The thumb of our prosthetic hand has two segments, and this is the inner one. It alone opposes four fingers.

From the root pivot as datum, with Y along the thumb and Z to its back: the palm offers two lugs, 7.0 mm apart, 2.8 mm thick, 4.4 mm in radius, on a 4.4 mm pin. Above them a peak on the palm reaches Y 3.7, with its lower edge at Z 4.7. Travel is 0 to 45° toward -Z.

The outer pivot is parallel, at Y 37.5. The tip's fork there is 7.0 mm wide inside, has cheeks of 5.4 mm radius and a 4 mm pin, and travels 0 to 55°. Its top edge lies 4.85 mm ahead of that pivot.

The closing cord (1 mm, 50 N at full effort) passes 8.0 and 6.8 mm below the pivots. The opening elastic (1.5 mm) passes 4.5 and 5.3 mm above. It must slide freely at every angle. We build 200 a year.

Two forks call for two tongues, each 6.4 mm wide for 0.3 mm of play a side. The cord depth sets the bulk: with an axis 8 mm below the root and a 2 mm channel, the underside has to lie at about 10 mm. I put it at 10.2 mm and make it flat, so that the PLA print lies on it with its layers along the cord.

A flared skirt, about 24 mm wide, covers the lugs and butts on the palm's peak when the thumb is open. Slots inside it clear the lugs. The bevels underneath are 22.5 and 27.5°, half of each travel, and stop the hinges face to face.

The outer tongue sits under a long nose that reaches 4.8 mm past the pivot. A plain groove round the tongue would leave material between itself and the elastic's channel. I open the 2.6 mm groove right up to that channel, so the elastic can sink onto the tongue as the tip bends.

The part in build123d (millimetres):

```python
"""Thumb base."""

import math
from build123d import *

PLAY = 0.3  # beside a tongue, and on a pivot's diameter
END_PLAY = 0.3  # under the barbs of a snap pin
KEYWAY_PLAY = 0.1  # over the barbs, on their way in
GAP = 0.4  # round a cheek
LEAD = 0.4  # lead-in chamfers
BUTT = 0.05  # between the stop faces of a straight digit
FAR = 60  # length of a cut that goes right through
UP, DOWN = (0, 0, 1), (0, 0, -1)
SLIM_PIN = dict(d=4.4, flats=3.8, head=5.6, head_t=1.6, corner=1.2, grip=11.4, barb=5.3, barb_l=1.6, barb_w=1.6, tip=3.9, slit=1.4, slit_l=6.6)
JOINT_PIN = dict(d=4, flats=3.4, head=5.2, head_t=1.2, corner=1.2, grip=10.8, barb=4.9, barb_l=1.4, barb_w=1.6, tip=3.6, slit=1.3, slit_l=6.1)
KEY_ANGLE = 90  # pins stand with their heads upright, so that both prongs take the cords' pull edgewise
CORD_WAY = 2
ELASTIC, ELASTIC_WAY = 1.5, 2.2  # opening cord and its channel
MOUTH_BEND, MOUTH_WAY = 3.5, 1.9  # at a hinge, a cord's channel also turns down to its stop face: radius and width of that bend
GROOVE = 2.6  # width of the groove round a tongue
KNUCKLE = dict(flex=85, tongue=6.4, eye=4.4, cheek=4.4, above=4.5, below=4.5)
MIDDLE = dict(flex=90, tongue=6.4, eye=4.9, cheek=4.3, above=5.3, below=4.6)
THUMB_ROOT = dict(KNUCKLE, flex=45, below=8)
THUMB_OUTER = dict(MIDDLE, flex=55, cheek=5.4, below=6.8)
LUG = 2.8  # thickness of a knuckle lug
LUG_IN = KNUCKLE["tongue"] / 2 + PLAY
LUG_OUT = LUG_IN + LUG
PIN_ROOM = 3.5  # radius that a hood leaves free round its pin
HOOD_SLOPE = 0.45  # a hood's lower edge rises so much toward the rear
THUMB_LENGTH = 37.5
THUMB_ROWS = [(-4, 12.3, -11, 9.8, 3.6, 1.9), (9, 10.5, -11.2, 9.5, 2.4, 1.75), (20, 9.2, -11.1, 9.2, 1.5, 1.7),
              (30, 8.7, -10.8, 9, 1, 1.7), (44, 8.6, -10.4, 8.4, 1, 1.7)]
THUMB_FLAT = -10.2
SKIRT = [(0, 3.7 + BUTT), (2.8, 3.2), (6.2, 1), (10.3, -3.2)]
THUMB_NOSE = [(0, 4.8), (2.9, 3.4), (5.2, -0.5), (7, -4.7), (7.7, -7.3)]


def row_at(rows, y):
    """The row at y, on smooth curves through the given rows."""
    k = max(0, min(len(rows) - 2, sum(r[0] <= y for r in rows) - 1))
    a, b = rows[k], rows[k + 1]
    before, after = rows[max(k - 1, 0)], rows[min(k + 2, len(rows) - 1)]
    h = b[0] - a[0]
    t = (y - a[0]) / h
    slopes = [((b[i] - before[i]) / (b[0] - before[0]), (after[i] - a[i]) / (after[0] - a[0])) for i in range(len(a))]
    return [(1 + 2 * t) * (1 - t) ** 2 * u + t * (1 - t) ** 2 * h * p + t * t * (3 - 2 * t) * v + t * t * (t - 1) * h * q
            for u, v, (p, q) in zip(a, b, slopes)]


def even(rows, count):
    """Rows at even steps, for a loft that doesn't bulge."""
    return [row_at(rows, rows[0][0] + (rows[-1][0] - rows[0][0]) * k / (count - 1)) for k in range(count)]


def oval(y, half, low, high, mid, full, x=0, full_below=2.5):
    """A closed section across Y; a fullness of 2 is an ellipse, less is a pointed arch."""
    points = []
    for k in range(16):
        s, c = math.sin(k * math.pi / 8), -math.cos(k * math.pi / 8)
        power, rise = (full, high - mid) if c > 0 else (full_below, mid - low)
        reach = (abs(s) ** power + abs(c) ** power) ** (-1 / power)
        points.append(Vector(x + half * s * reach, y, mid + rise * c * reach))
    return Wire([Edge.make_spline(points, periodic=True, parameters=list(range(17)))])


def segment_skin(rows, stretch=1, end=None):
    """The skin of a digit's segment; with end, it closes there like an egg."""
    rows = even([(y * stretch if y > 0 else y, *rest) for y, *rest in rows], 7)
    if end:
        y, half, low, high, mid, full = rows[-1]
        lean = (rows[-2][1] / half - 1) / (y - rows[-2][0])
        for angle in (22, 42, 58, 72, 84):
            run = (end - y) * math.sin(math.radians(angle))
            f = math.cos(math.radians(angle)) * (1 - lean * run)
            rows.append((y + run, half * f, mid + (low - mid) * f, mid + (high - mid) * f, mid, full))
    return Solid.make_loft([oval(*row) for row in rows])


def pipe(points, d):
    """A round channel through points."""
    if len(points) == 2:
        way = Vector(points[1]) - Vector(points[0])
        return Solid.make_cylinder(d / 2, way.length, Plane(points[0], z_dir=way))
    path, across, rings = Edge.make_spline([Vector(p) for p in points]), Vector(1, 0, 0), []
    count = 2 * len(points)
    for k in range(count + 1):
        way = path % (k / count)
        across = (across - way * across.dot(way)).normalized()
        rings.append(Wire.make_circle(d / 2, Plane(path @ (k / count), x_dir=across, z_dir=way)))
    return Solid.make_loft(rings)


def eased(points, radius):
    """A cord's way in straight runs and round bends."""
    with BuildLine() as way:
        FilletPolyline(*points, radius=radius)
    return way.wire()


def bent_pipe(points, d, radius):
    """A round channel along such a way."""
    path = eased(points, radius)
    return Solid.sweep(Face(Wire.make_circle(d / 2, Plane(path @ 0, z_dir=path % 0))), path)


def mirrored(half):
    """A whole symmetric outline from its right half."""
    return [(-u, v) for u, v in half[:0:-1]] + half


def seam(half, side, y=0, reach=14, length=FAR):
    """In plan, all that lies ahead of (side 1) or behind (side -1) a symmetric seam at y."""
    points = [(u, y + v) for u, v in mirrored(half)]
    edge, far = points[-1][1], y + side * length
    with BuildSketch() as sketch:
        with BuildLine():
            Spline(points)
            Polyline(*dict.fromkeys([points[-1], (reach, edge), (reach, far), (-reach, far), (-reach, edge), points[0]]))
        make_face()
    return sketch.sketch


def flexion_room(hinge, side, y=0, eye=0, rise=0, depth=25):
    """From the side, the wedge under a pivot that a segment ahead of (1) or behind (-1) it gives up. The two wedge faces meet at full flexion."""
    lean = depth * math.tan(math.radians(hinge["flex"] / 2))
    with BuildSketch(Plane.YZ) as sketch:
        with Locations((y, 0)):
            corners = [(0, 0), (side * lean, -depth), (-side * depth, -depth), (-side * depth, rise * depth)]
            Polygon(*corners[::-side], align=None)
            if eye:
                Circle(eye, mode=Mode.SUBTRACT)
    return sketch.sketch


def disc(radius, x0, x1, y=0):
    """A cylinder on a pivot's axis."""
    return Solid.make_cylinder(radius, abs(x1 - x0), Plane((min(x0, x1), y, 0), x_dir=DOWN, z_dir=(1, 0, 0)))


def spindle(outline, y=0):
    """A body of revolution on a pivot's axis, from the right half of its outline as (x, radius)."""
    points = [(-x, y, -r) for x, r in outline[::-1]] + [(x, y, -r) for x, r in outline]
    return Solid.revolve(Face(Wire.make_polygon(points)), 360, Axis((0, y, 0), (1, 0, 0)))


def tongue(hinge, y=0):
    """A tongue's eye, chamfered so that it finds its fork."""
    half, eye = hinge["tongue"] / 2, hinge["eye"]
    return spindle([(half - LEAD, eye), (half, eye - LEAD), (half, 0)], y)


def tongue_bore(hinge, pin, y=0):
    """The bore in which a pin runs, countersunk at both ends, and the grooves for its barbs."""
    half, radius = hinge["tongue"] / 2, (pin["d"] + PLAY) / 2
    return [spindle([(half - LEAD, radius), (half + 0.1, radius + LEAD + 0.1), (half + 0.1, 0)], y), pin_place(pin, y) * keyways(pin, pin["grip"])]


def cheeks(radius, inner, outer=14, y=0):
    """A disc on each side of a tongue."""
    return [disc(radius, side * inner, side * outer, y) for side in (1, -1)]


def tongue_groove(hinge, side, y=0):
    """The groove in which the elastic wraps round the free half of a tongue."""
    floor = hinge["above"] - ELASTIC / 2 - 0.1
    with BuildSketch(Plane.YZ) as sketch:
        with Locations((y, 0)):
            Circle(hinge["eye"] + 0.2)
            Circle(floor, mode=Mode.SUBTRACT)
        with Locations((y + side * 5, 0)):
            Rectangle(10, 12, mode=Mode.INTERSECT)
    return sketch.sketch


def head_seat(pin):
    """Where a pin's head bears, measured from the middle of its hinge."""
    return (pin["head_t"] + pin["grip"] - END_PLAY + pin["barb_l"]) / 2 - pin["head_t"]


def pin_place(pin, y=0, side=1):
    """A pin in its hinge, with its head on that side."""
    return Pos(side * head_seat(pin), y, 0) * Rot(KEY_ANGLE, 0, 0) * Rot(0, 0, 90 * side)


def keyways(pin, length):
    """Two shallow grooves along a pin's bore, on its unloaded sides, through which the barbs pass freely."""
    across, wide = pin["barb"] + KEYWAY_PLAY, pin["barb_w"] + PLAY
    return Solid.make_box(across, length, wide, Plane((-across / 2, 0, -wide / 2)))


def cord_mouth(hinge):
    """How far from its pivot the cord leaves a segment."""
    return hinge["below"] * math.tan(math.radians(hinge["flex"] / 2))


def mouth_corner(hinge):
    """How far from its pivot the channel turns down, so that its bend ends on the stop face."""
    half = math.radians(hinge["flex"] / 2)
    return cord_mouth(hinge) + MOUTH_BEND * (math.tan(half) - math.tan(half / 2))


def round_lip(hinge, side, inside, y=0):
    """The bend in which a cord slides at a shut hinge, on the segment ahead of (1) or behind (-1) its pivot; the two make one arc.
    inside is a point further along the channel."""
    half = math.radians(hinge["flex"] / 2)
    corner = Vector(0, y + side * mouth_corner(hinge), -hinge["below"])
    inward, out = (Vector(inside) - corner).normalized(), Vector(0, -side * math.cos(half), -math.sin(half))
    return bent_pipe([corner + inward * 2, corner, corner + out * 3], MOUTH_WAY, MOUTH_BEND)


def cord_ways(first, second, length):
    """The channels of elastic and cord through a segment, from one hinge to the next. The cord's begins just past the rear pivot."""
    rear, front = Vector(0, mouth_corner(first), -first["below"]), Vector(0, length - mouth_corner(second), -second["below"])
    spot = lambda y: rear + (front - rear) * ((y - rear.Y) / (front.Y - rear.Y))
    return [pipe([(0, -1, first["above"]), (0, length + 5, second["above"])], ELASTIC_WAY),
            pipe([spot(2), spot(length + 1)], CORD_WAY), round_lip(first, 1, front), round_lip(second, -1, rear, length)]


def root_segment(skin, flat, length, hood, nose, root, outer):
    """The first segment of a digit: a hood over a tongue at the palm, a nose over a tongue at the far end."""
    with BuildPart() as part:
        add(skin)
        split(bisect_by=Plane.XY.offset(flat))
        extrude(seam(hood, 1), amount=FAR, both=True, mode=Mode.INTERSECT)
        extrude(Plane.XY.offset(-GAP) * seam(nose, 1, length), amount=FAR, dir=UP, mode=Mode.SUBTRACT)
        extrude(flexion_room(root, 1, rise=HOOD_SLOPE), amount=FAR, both=True, mode=Mode.SUBTRACT)
        extrude(flexion_room(outer, -1, length), amount=FAR, both=True, mode=Mode.SUBTRACT)
        # Slots for the palm's lugs, and room for the pin's ends under the hood
        slot = root["cheek"] + GAP
        for side in (1, -1):
            with BuildSketch(Plane.YZ.offset(side * root["tongue"] / 2)):
                with Locations((slot, slot)):
                    RectangleRounded(20, 20, slot, align=Align.MAX)
            extrude(amount=side * (LUG + 2 * PLAY), mode=Mode.SUBTRACT)
        add(cheeks(PIN_ROOM, LUG_OUT), mode=Mode.SUBTRACT)
        add(cheeks(outer["cheek"] + GAP, outer["tongue"] / 2, y=length), mode=Mode.SUBTRACT)
        # Tongues, with their bores and grooves
        for hinge, y, pin, side in ((root, 0, SLIM_PIN, -1), (outer, length, JOINT_PIN, 1)):
            add(tongue(hinge, y))
            add(tongue_bore(hinge, pin, y), mode=Mode.SUBTRACT)
            extrude(tongue_groove(hinge, side, y), amount=GROOVE / 2, both=True, mode=Mode.SUBTRACT)
        add(cord_ways(root, outer, length), mode=Mode.SUBTRACT)
    return part.part


with BuildPart() as part:
    add(root_segment(segment_skin(THUMB_ROWS), THUMB_FLAT, THUMB_LENGTH, SKIRT, THUMB_NOSE, THUMB_ROOT, THUMB_OUTER))
    # Under the long nose the groove is open up to the channel, so that the elastic sinks onto the tongue as the tip bends
    with BuildSketch(Plane.YZ):
        with Locations((THUMB_LENGTH, 0)):
            Rectangle(2 * THUMB_OUTER["eye"], THUMB_OUTER["above"], align=Align.MIN)
            Circle(THUMB_OUTER["eye"], mode=Mode.SUBTRACT)
    extrude(amount=GROOVE / 2, both=True, mode=Mode.SUBTRACT)

result = part.part
```
